This is the body of a sealed 40 x 20 mm servo; we need 1,500 a year. Heights run from the servo's bottom face, x from its middle.

- Covers meet it at 7.5 and 32.5. The lower has its own seal and a tray 16.2 mm wide; the upper is flat. M2 screws pass at (±18, ±8).
- Frame: top face at 30.2, opening 42 x 21, four M4 on 48.5 x 10.
- Motor: 16 mm across, x = -10.35, face at 21.3, 5 mm pilot, M1.6 screws at y = ±5.
- Bearing 11 x 4 mm: x = 12, from 18.5; a magnet hangs below it to 13.8.
- Gear pins: 2.5 mm at x = 3, down to 18.2; 2 mm at x = -5.4, down to 21.4.
- Gears rest at 22.5, with a radius of up to 6.6 about both pins and x = 12.
- Dowels, 2 mm: (7.35, 7.1), (-15.6, -3.5), down to 29.5.
- Boards: tops at 3.1 and 12; M1.6 screws at (2.4, ±5.9) and (12, ±5).

It carries 3.92 N m, 250 N at the bearing, motor heat and IPX7.

The body must hold gear centres, shed heat and keep water out, so I mill it from 6061-T6 and anodise it. A 1.2 mm deck separates motor and gears. The gear well is open from above, so the pin, dowel, bearing and motor-pilot seats are all cut in one set-up.

The well is 13.6 mm wide, 0.2 mm clear of the largest wheels on each side. The motor pocket is 16.15 mm, a close gap for heat paste. Trim grooves 0.5 mm deep leave 1.1 mm of end wall there, and their dimples about 0.7 mm.

The upper seal groove, 1 mm wide and 0.6 mm deep, squeezes a 0.8 mm cord by 25 %. At the ends it reaches x = 20, which works only because the 2.3 mm ears carry the face on outward. Below, a 1.2 mm pilot enters the cover's tray with 0.05 mm of play a side, and two posts reach down to the main board.

The model, in CadQuery:

```python
"""Middle case."""

import math
import cadquery as cq

CASE_L = 40
CASE_W = 20
CASE_R = 2
LOWER_SEAM = 7.5
UPPER_SEAM = 32.5
SCREW_X, SCREW_Y, SCREW_HOLE = 18, 8, 2.2
CORNERS = [(i * SCREW_X, j * SCREW_Y) for i, j in ((1, 1), (-1, 1), (-1, -1), (1, -1))]
EAR_SPAN, EAR_Z, EAR_R, EAR_FILLET = 54, 30.2, 1.5, 0.5
MOUNT_X, MOUNT_Y, MOUNT_D, MOUNT_SLOT = 48.5, 10, 4.5, 3.6
GROOVE_TOP_Z, GROOVE_PITCH, GROOVE_W, GROOVE_DEPTH, DIMPLE_D = 22, 3, 1.2, 0.5, 2.2
GROOVE_Z = [GROOVE_TOP_Z - k * GROOVE_PITCH for k in range(4)]
SIDE_STEPS, SIDE_DIMPLES = [(-6.5, 2.5), (-6.5, 2.5)], [2.5, -8.4, 4.5, -12.3]
END_STEPS, END_DIMPLES = [(-0.6, 4.1), (-4.5, 0.2)], [6.2, -2.4, 2.3, -6.3]
OUTPUT_X = 12
GLAND_W = 1
GLAND_DEPTH = 0.6
GLAND_Y, LOWER_GLAND_X, UPPER_GLAND_X, GLAND_FROM_SCREW, GLAND_R = 9, 19, 19.5, 2, 4.5
TRAY_INSET, PILOT_H, PILOT_PLAY, PILOT_FROM = 0.9, 1.2, 0.05, -4
DOWELS = [(7.35, 7.1), (-15.6, -3.5)]
LEAD_IN, MOUTH = 0.3, 0.1
STAGE_1 = (0.3, 8, 25, 0.4)
STAGE_4 = (0.3, 13, 43, 0.5)
STAGE_5 = (0.5, 11, 25, 0.4)


def centre_distance(stage):
    module, pinion, wheel, _ = stage
    return module * (pinion + wheel) / 2


CENTRE_X = OUTPUT_X - centre_distance(STAGE_5)
REAR_X = CENTRE_X - centre_distance(STAGE_4)
MOTOR_X = REAR_X - centre_distance(STAGE_1)
CENTRE_PIN, REAR_PIN, DOWEL = (2.5, 20, 2.2), (2, 16, 1.8), (2, 6, 1.8)
CENTRE_PIN_TOP, REAR_PIN_TOP, DOWEL_TOP = 38.2, 37.4, 35.5
PIN_SLIP, PIN_END_ROOM, REAMER_SHORT = 0.01, 0.2, 0.5
PINS = [(CENTRE_X, 0, CENTRE_PIN, CENTRE_PIN_TOP), (REAR_X, 0, REAR_PIN, REAR_PIN_TOP), *[(x, y, DOWEL, DOWEL_TOP) for x, y in DOWELS]]
MOTOR_Z = 21.3
DECK_Z = 22.5
WELL_R = 6.8
WELL_FROM = -13
WELL_CORNER = 3
OUTPUT_WELL_R = 6.7
LOWER_BEARING = (4, 11, 4)
LOWER_BEARING_Z = 18.5
LOWER_SEAT_D = LOWER_BEARING[1] + 0.02
MAGNET_WELL_D = 7
MOTOR_SCREW_Y = 5
MOTOR_PILOT_D = 5
MOTOR_POCKET_D = 16.15
BOARD_T = 0.8
BOARD_Z = 2.3
BOARD_HOLE = 1.8
POSTS, POST_D = [(2.4, 5.9), (2.4, -5.9)], 3.6
BAY_FROM, BAY_INSET, BAY_Z, RELIEF_W, RELIEF_Z = 4.6, 1.8, 12, 7, 13.1
SENSOR_SCREWS = [(OUTPUT_X, 5), (OUTPUT_X, -5)]
SMALL_TAP_DEPTH = 3.8
SMALL_DRILL_DEPTH = 4.5


def level(z):
    return cq.Workplane("XY", origin=(0, 0, z))


def cylinders(points, d, z_from, z_to):
    return level(z_from).pushPoints(points).circle(d / 2).extrude(z_to - z_from)


def rounded_block(length, width, radius, z_from, z_to):
    return level(z_from).rect(length, width).extrude(z_to - z_from).edges("|Z").fillet(radius)


def seam_block(half_length, inset, z_from, z_to):
    """A block within the centre line of a seam ring, or within a line that runs by inset inside it."""
    x, y = half_length - inset, GLAND_Y - inset
    across = SCREW_X + SCREW_Y - (GLAND_FROM_SCREW + inset) * math.sqrt(2)
    half = [(x, across - x), (across - y, y), (y - across, y), (-x, across - x)]
    outline = half + [(-u, -v) for u, v in half]
    return level(z_from).polyline(outline).close().extrude(z_to - z_from).edges("|Z").fillet(GLAND_R - inset)


def cropped(block, x_from, radius):
    """The part of a block beyond x_from, its new corners rounded."""
    keep = cq.Workplane("XY").box(CASE_L, 2 * CASE_W, 2 * UPPER_SEAM).translate((x_from + CASE_L / 2, 0, 0))
    return block.intersect(keep).edges("|Z").edges("<X").fillet(radius)


def relief():
    """Room over the sensor board for its tracks and the socket's tails."""
    end = LOWER_GLAND_X - BAY_INSET
    return rounded_block(end - BAY_FROM, RELIEF_W, GLAND_R - BAY_INSET, 0, RELIEF_Z).translate(((BAY_FROM + end) / 2, 0, 0))


def ears():
    return (
        rounded_block(EAR_SPAN, CASE_W, EAR_R, 0, UPPER_SEAM)
        .cut(level(0).rarray(MOUNT_X, MOUNT_Y, 2, 2).circle(MOUNT_D / 2).extrude(UPPER_SEAM))
        .cut(level(0).rarray(MOUNT_X + MOUNT_D, MOUNT_Y, 2, 2).rect(MOUNT_D, MOUNT_SLOT).extrude(UPPER_SEAM))
    )


def well():
    """The room of the four compound gears, open to a round one about the output."""
    return (
        level(DECK_Z)
        .moveTo(WELL_FROM, -WELL_R)
        .lineTo(CENTRE_X, -WELL_R)
        .threePointArc((CENTRE_X + WELL_R, 0), (CENTRE_X, WELL_R))
        .lineTo(WELL_FROM, WELL_R)
        .close()
        .extrude(UPPER_SEAM - DECK_Z)
        .edges("|Z")
        .edges("<X")
        .fillet(WELL_CORNER)
        .union(cylinders([(OUTPUT_X, 0)], 2 * OUTPUT_WELL_R, DECK_Z, UPPER_SEAM))
    )


def groove_runs(steps, dimples, reach):
    """Centre lines of one face's grooves, as (along the face, z)."""
    runs = [[(-reach, GROOVE_Z[2 * k]), (a, GROOVE_Z[2 * k]), (b, GROOVE_Z[2 * k + 1]), (reach, GROOVE_Z[2 * k + 1])] for k, (a, b) in enumerate(steps)]
    return runs + [[(at, z), (-reach if k % 2 else reach, z)] for k, (at, z) in enumerate(zip(dimples, GROOVE_Z))]


def groove_outlines(steps, dimples, reach):
    outlines = []
    for run in groove_runs(steps, dimples, reach):
        mitre = [0] * len(run)
        if len(run) > 2:
            mitre[1] = mitre[2] = GROOVE_W / 2 * math.tan(math.atan2(GROOVE_PITCH, run[2][0] - run[1][0]) / 2)
        edges = [[(u + side * m, z + side * GROOVE_W / 2) for (u, z), m in zip(run, mitre)] for side in (-1, 1)]
        outlines.append(edges[0] + edges[1][::-1])
    return outlines


def turned(*points):
    """A turned piece down from z = 0, from half its section as (radius, z)."""
    return cq.Workplane("XZ").polyline([(0, 0), *points]).close().revolve(360, (0, 0, 0), (0, 1, 0))


def drill_end(d, depth):
    """The end of a drilled hole's half section, with the drill's point."""
    point = d / 2 / math.tan(math.radians(59))
    return [(d / 2, -depth), (0, -depth - point)]


def drilled(d, depth):
    """A blind hole down from z = 0, with the drill's point."""
    return turned((d / 2, 0), *drill_end(d, depth))


def tapped(d, pitch, tap_depth, drill_depth):
    drill_d = d - pitch
    return turned((d / 2, 0), (d / 2, -tap_depth), (drill_d / 2, -tap_depth), *drill_end(drill_d, drill_depth))


def reamed(d, drill_d, depth):
    """A pin's blind seat down from z = 0, with its mouth."""
    return turned(
        (d / 2 + MOUTH, 0),
        (d / 2, -MOUTH),
        (d / 2, -depth),
        (drill_d / 2, -depth),
        *drill_end(drill_d, depth + REAMER_SHORT),
    )


def case_seats():
    """The pins' seats, as (x, y, mouth, diameter, drill, depth); the rear pin's is open to the motor's face."""
    mouths = (DECK_Z, DECK_Z, UPPER_SEAM, UPPER_SEAM)
    return [(x, y, z, d + PIN_SLIP, drill_d, z - top + length + PIN_END_ROOM) for (x, y, (d, length, drill_d), top), z in zip(PINS, mouths)]


post_z, pilot_z = BOARD_Z + BOARD_T, LOWER_SEAM - PILOT_H

grooves = cq.Workplane("XY")
for outline in groove_outlines(SIDE_STEPS, SIDE_DIMPLES, CASE_L / 2 + 1):
    for y in (-CASE_W / 2, CASE_W / 2):
        grooves = grooves.union(cq.Workplane("XZ", origin=(0, y, 0)).polyline(outline).close().extrude(CASE_R, both=True))
for outline in groove_outlines(END_STEPS, END_DIMPLES, CASE_W / 2 - CASE_R):
    for x in (-CASE_L / 2, CASE_L / 2):
        grooves = grooves.union(cq.Workplane("YZ", origin=(x, 0, 0)).polyline(outline).close().extrude(CASE_R, both=True))
grooves = grooves.cut(rounded_block(CASE_L - 2 * GROOVE_DEPTH, CASE_W - 2 * GROOVE_DEPTH, CASE_R - GROOVE_DEPTH, 0, UPPER_SEAM))

# Body and ears, blended underneath
under_ears = cq.selectors.BoxSelector(
    (-CASE_L / 2 - 0.1, -CASE_W / 2 - 0.1, EAR_Z - 0.1),
    (CASE_L / 2 + 0.1, CASE_W / 2 + 0.1, EAR_Z + 0.1),
    boundingbox=True,
)
case = (
    rounded_block(CASE_L, CASE_W, CASE_R, LOWER_SEAM, EAR_Z)
    .union(level(EAR_Z).rect(EAR_SPAN + 2, CASE_W + 2).extrude(UPPER_SEAM - EAR_Z))
    .edges(under_ears)
    .fillet(EAR_FILLET)
    .intersect(ears())
    .cut(grooves)
)
dimple = drilled(DIMPLE_D, GROOVE_DEPTH + 0.05).val()
for side in (1, -1):
    planes = [cq.Plane((x, side * CASE_W / 2, z), (0, 0, 1), (0, side, 0)) for x, z in zip(SIDE_DIMPLES, GROOVE_Z)]
    planes += [cq.Plane((side * CASE_L / 2, y, z), (0, 0, 1), (side, 0, 0)) for y, z in zip(END_DIMPLES, GROOVE_Z)]
    for plane in planes:
        case = case.cut(cq.Workplane(obj=dimple.moved(cq.Location(plane))))

# Pilot, board posts and the upper ring's groove
gland = seam_block(UPPER_GLAND_X, -GLAND_W / 2, UPPER_SEAM - GLAND_DEPTH, UPPER_SEAM).cut(
    seam_block(UPPER_GLAND_X, GLAND_W / 2, UPPER_SEAM - GLAND_DEPTH, UPPER_SEAM)
)
pilot = cropped(seam_block(LOWER_GLAND_X, TRAY_INSET + PILOT_PLAY, pilot_z, LOWER_SEAM), PILOT_FROM, 0.5)
case = case.cut(gland).union(pilot).union(cylinders(POSTS, POST_D, post_z, pilot_z))

# Gear well, open from above all the way down to the deck
case = case.cut(well())

# Motor pocket, board bay and magnet well
bay = cropped(seam_block(LOWER_GLAND_X, BAY_INSET, 0, BAY_Z), BAY_FROM, GLAND_R - BAY_INSET)
case = (
    case.cut(cylinders([(MOTOR_X, 0)], MOTOR_POCKET_D, 0, MOTOR_Z))
    .cut(bay)
    .cut(relief())
    .cut(cylinders([(OUTPUT_X, 0)], MAGNET_WELL_D, 0, DECK_Z))
)

# Seats of the lower bearing, the motor's pilot, the gear pins and the dowels, all cut in one set-up
seat_r, seat_depth = LOWER_SEAT_D / 2, DECK_Z - LOWER_BEARING_Z
bearing_seat = turned((seat_r + LEAD_IN, 0), (seat_r, -LEAD_IN), (seat_r, -seat_depth), (0, -seat_depth))
case = case.cut(bearing_seat.translate((OUTPUT_X, 0, DECK_Z)))
case = case.cut(cylinders([(MOTOR_X, 0)], MOTOR_PILOT_D, MOTOR_Z, DECK_Z))
for x, y, z, d, drill_d, depth in case_seats():
    case = case.cut(reamed(d, drill_d, depth).translate((x, y, z)))
case = case.cut(cylinders(CORNERS, SCREW_HOLE, LOWER_SEAM, UPPER_SEAM))
case = case.cut(cylinders([(MOTOR_X, MOTOR_SCREW_Y), (MOTOR_X, -MOTOR_SCREW_Y)], BOARD_HOLE, MOTOR_Z, DECK_Z))
small_tap = tapped(1.6, 0.35, SMALL_TAP_DEPTH, SMALL_DRILL_DEPTH).rotate((0, 0, 0), (1, 0, 0), 180)
for x, y, z in [(x, y, post_z) for x, y in POSTS] + [(x, y, BAY_Z) for x, y in SENSOR_SCREWS]:
    case = case.cut(small_tap.translate((x, y, z)))

result = case
```
